A small cover is wanted for the arm side of a tool changer body. It keeps a sprung safety pin and its spring in their bore; when the pin has dropped, it bars the tool lock from opening, and its top shows this. Datum: flange axis, coupling face z = 0; the bore is at x -37, y 0.

The bore is 6.2 mm across. The pin's stem is 3 mm and slides through the cover by 2.5 mm. The spring, 3.8 inside and 4.5 outside, needs its upper seat at z 12.5 and pushes up with 2.7 N at most.

The cover's top must lie at z 14, level with the body, because the operator judges the pin against it, and nothing may stand above it. The robot's flange covers everything inside x -31.5, and the body ends at x -42. The body has M2 threads at y ±6, and will be recessed to suit the cover. It may get wet. We build 300 a year.

The seat at z 12.5 and the top at z 14 leave 1.5 mm, a stock sheet thickness. A flat blank is laser-cut from 304, which stands moisture without a coating.

At 7.8 mm wide the plate ends at x -33.1, so it can come off while the arm is bolted on (never with a tool hanging from the changer, since the pin then loses its spring), and on the other side it leaves metal toward the body's edge. It is 18 mm long, enough to surround both screws, with 2 mm corners that an end mill can match in the recess.

The stem hole is 3.2 mm: free for the pin, and small enough to leave the spring its full ring to sit on. That hole and the two for the screws are drilled in one jig, so they line up. The screw holes are countersunk to 4.5 mm, +0/-0.1: a standard M2 head is up to 1.2 mm high, so its 90° cone needs 2 + 2 x 1.2 = 4.4 mm, and in a countersink of 4.2 mm the head could stand 0.1 mm above the top. At 4.5 mm the countersinks are 1.1 mm deep, which leaves 0.4 mm of the sheet below them.

CAD program (FreeCAD, mm):

```python
"""Safety plate. Its origin is the middle of its top face, which lies at x -37, y 0, z 14 from the brief's datum; Z points up, out of the body."""

import FreeCAD as App
import Part
from FreeCAD import Vector

SIDES = (1, -1)
SAFETY_STEM = 3
SAFETY_PLAY = 0.2
PLATE_L = 7.8
PLATE_W = 18
PLATE_T = 1.5
PLATE_R = 2
PLATE_SCREW_Y = 6
M2_CLEAR = 2.3
SUNK_HEAD, SINK_OVER = {2: 3.8, 3: 5.6}, 0.7  # sinks an M2 head to 4.5, +0/-0.1: the highest needs 4.4 to lie level


plate = Part.makeBox(PLATE_L, PLATE_W, PLATE_T, Vector(-PLATE_L / 2, -PLATE_W / 2, -PLATE_T))
corners = [e for e in plate.Edges if abs(e.CenterOfMass.z + PLATE_T / 2) < 1e-6]
plate = plate.makeFillet(PLATE_R, corners)

plate = plate.cut(Part.makeCylinder((SAFETY_STEM + SAFETY_PLAY) / 2, PLATE_T, Vector(0, 0, -PLATE_T)))

sunk_d = SUNK_HEAD[2] + SINK_OVER
mouth = (sunk_d - M2_CLEAR) / 2
for side in SIDES:
    y = side * PLATE_SCREW_Y
    plate = plate.cut(Part.makeCylinder(M2_CLEAR / 2, PLATE_T, Vector(0, y, -PLATE_T)))
    plate = plate.cut(Part.makeCone(M2_CLEAR / 2, sunk_d / 2, mouth, Vector(0, y, -mouth)))

result = plate
Part.show(result)
```
